A punch holder hangs from the press ram by this plate, 2,000 a year. Heights are from the punch shoulder. The ram's jaw takes a 13 mm thick tang, 30 mm high, clear of its roof; the ram's underside sits at 102.1 to 102.9 mm, and the jaw's lip, 10 mm high and 2 mm deep, is centred 9 mm above it, in front. Behind is a 150 mm long block with two M10 screws at 62 mm, 43.5 mm either side of centre. Three 12 mm pivot shanks pass through at 47 mm, 48 mm apart, and locate the plate. An 11.95 mm pusher slides through at 68.5 mm; its 27 x 3 mm collar, behind, needs 1 mm of travel. An M8 screw with a 16 mm washer passes at 92.5 mm into the wedge that carries the pressing force between ram and block, and slides 25 mm with it along a slope of 3 in 100. Two 9.5 mm springs sit in front, 24 mm either side, 39.5 mm high, 9 mm deep. A 30 mm punch tang stands below.

The pressing force bypasses this plate, so C45 without hardening is enough. It is milled, then ground on both faces to the 13 mm that the jaw takes.

It runs from 33 mm, 3 mm clear of the punch tang, to 132.1 mm, which gives the jaw a full 30 mm tang at the lowest setting, still clear of its roof. The lip's groove is 11 mm high and 2.5 mm deep, so the lip still fits when the height shifts by 0.4 mm either way.

The slot for the M8 screw is 9 mm wide with its end centres 24 mm apart, which gives exactly 25 mm of travel. A 17 mm recess takes the washer. The collar's counterbore is 4 mm deep: 3 mm for the collar and 1 mm to move, leaving 9 mm of plate, of which 8.4 mm guides the pusher and 0.6 mm is the bore's chamfer. Holes of 12.3 mm locate on the pivot shanks.

CAD program (CadQuery, mm):

```python
"""Mounting plate."""

from math import atan, degrees
import cadquery as cq

LENGTH = 150
EDGE = 1  # chamfers
TANG, TANG_H = 13, 30  # thickness and height of a Euro punch tang
BODY_H = 84
LEG_H = 33
SLOPE = 3 / 100
SLOPE_ANGLE = degrees(atan(SLOPE))
WEDGE_TRAVEL = 25
WEDGE_T = 18.5
WEDGE_HOLE_H = 8.5  # above the slope
WEDGE_THREAD = 8
MOUNT_X, MOUNT_Z = 43.5, 62
MOUNT_THREAD = 10
PIVOT_PITCH = 48
PIVOT_Z = 47
CAM_Z = 68.5
PLATE_TOP = BODY_H + WEDGE_T - SLOPE * WEDGE_TRAVEL / 2 + TANG_H
GROOVE_Z, GROOVE_W, GROOVE_DEPTH = 111.5, 11, 2.5  # takes the lip of the ram's jaw
SLOT_W, RECESS_W, RECESS_DEPTH = 9, 17, 6  # for the wedge screw
SLOT_SPAN = WEDGE_TRAVEL - (SLOT_W - WEDGE_THREAD)
LOCATING_HOLE = 12.3  # the pivot bolts' shanks locate the plate on the body
PUSHER_BORE, BORE_EDGE, COLLAR_BORE, COLLAR_DEPTH = 12, 0.6, 27.5, 4
OPENER_X, OPENER_Z, OPENER_HOLE = 24, 39.5, 10.2  # pockets for the springs, below the pivots
OPENER_FLOORS = 4, 23.5  # y of the floors that the springs rest on; the first is this plate's
PIVOTS = [(k * PIVOT_PITCH, PIVOT_Z) for k in (-1, 0, 1)]
MOUNTS = [(k * MOUNT_X, MOUNT_Z) for k in (-1, 1)]
OPENERS = [(k * OPENER_X, OPENER_Z) for k in (-1, 1)]
SLOT_Z = BODY_H + WEDGE_HOLE_H


def rear(y, z=0):
    """A plane across the holder that faces away from the operator."""
    return cq.Workplane("XZ", origin=(0, y, z))


plate = (
    rear(TANG, z=LEG_H)
    .rect(LENGTH, PLATE_TOP - LEG_H, centered=(True, False))
    .extrude(TANG)
    .edges("|Y and >Z")
    .chamfer(EDGE)
    .faces("|Y")
    .edges("not <Z")
    .chamfer(EDGE)
)

plate = (
    plate.copyWorkplane(rear(TANG))
    .pushPoints([(0, GROOVE_Z)])
    .rect(LENGTH, GROOVE_W)
    .cutBlind(GROOVE_DEPTH)
)

for width, depth in (RECESS_W, RECESS_DEPTH), (SLOT_W, TANG):
    plate = plate.cut(
        rear(TANG, z=SLOT_Z).slot2D(SLOT_SPAN + width, width, SLOPE_ANGLE).extrude(depth)
    )

plate = (
    plate.copyWorkplane(rear(0))
    .pushPoints(MOUNTS)
    .hole(MOUNT_THREAD)
    .copyWorkplane(rear(0))
    .pushPoints(PIVOTS)
    .hole(LOCATING_HOLE)
    .copyWorkplane(rear(0))
    .pushPoints([(0, CAM_Z)])
    .hole(COLLAR_BORE, COLLAR_DEPTH)
    .copyWorkplane(rear(COLLAR_DEPTH))
    .pushPoints([(0, CAM_Z)])
    .cskHole(PUSHER_BORE, PUSHER_BORE + 2 * BORE_EDGE, 90)
    .copyWorkplane(rear(TANG))
    .pushPoints(OPENERS)
    .circle(OPENER_HOLE / 2)
    .cutBlind(TANG - OPENER_FLOORS[0])
)

result = plate
```
